A winding shaft turns at up to 1,820 rpm while a hook holds up its free end, so something must lie still in the hook and let the shaft run inside it. The shaft there has a 30 mm journal with two 6006 bearings (30 × 55 × 13 mm), whose inner rings are held 48 mm apart by a spacer 36 mm across. Measured from the outer face of the outer bearing, the hook's cradle, 73.2 mm across, reaches from 29 to 59 mm, and rotating parts begin 2 mm before the first bearing and 2 mm after the second. Cores of 76.2 mm bore slide over everything, the load is at most 2.45 kN, and 120 are needed a year for dry halls.

Between the hook and the cores there is little room: the outside must fit a 73.2 mm cradle and pass a 76.2 mm bore. I make it 73 mm, which leaves 1.6 mm all round inside a core, with 1.5 mm chamfers so that cores don't catch.

It is turned from C45 tube and phosphated against rust. At 74 mm long it ends flush with both bearings and stays 2 mm clear of the rotating parts.

Each end has a 54.98 mm seat, 13 mm deep. Between them the bore is 49 mm, so the shoulders stand 48 mm apart. That equals the inner spacer, and clamping the inner rings doesn't load the balls sideways. The bore also clears the spacer by 6.5 mm.

The hook bears on the middle, where the wall is 12 mm thick. The pressure there is 2,450 N / (73 × 30 mm) = 1.1 MPa.

The part in CadQuery (millimetres):

```python
"""Support ring."""

import cadquery as cq

seat_fit = 0.02  # a bearing's outer ring in its N7 seat
bearing_sizes = {6006: (30, 38, 55, 13), 6007: (35, 43.6, 62, 14), 6210: (50, 62.8, 90, 20), 6212: (60, 76, 110, 22)}
sleeve_end = -822
support_end = -894
support_d = 73


def seat(number):
    """The bore that holds a bearing's outer ring."""
    return bearing_sizes[number][2] - seat_fit


def make_support_ring():  # housing seats 6006
    length = sleeve_end - support_end + 2
    return (
        cq.Workplane("XY")
        .circle(support_d / 2)
        .extrude(length)
        .edges("%CIRCLE")
        .chamfer(1.5)
        .faces(">Z").workplane().hole(49)
        .faces(">Z").workplane().circle(seat(6006) / 2).cutBlind(-13)
        .faces("<Z").workplane().circle(seat(6006) / 2).cutBlind(-13)
        .faces("<Z or >Z").edges(cq.selectors.RadiusNthSelector(0))
        .chamfer(0.5)
    )


result = make_support_ring()
```
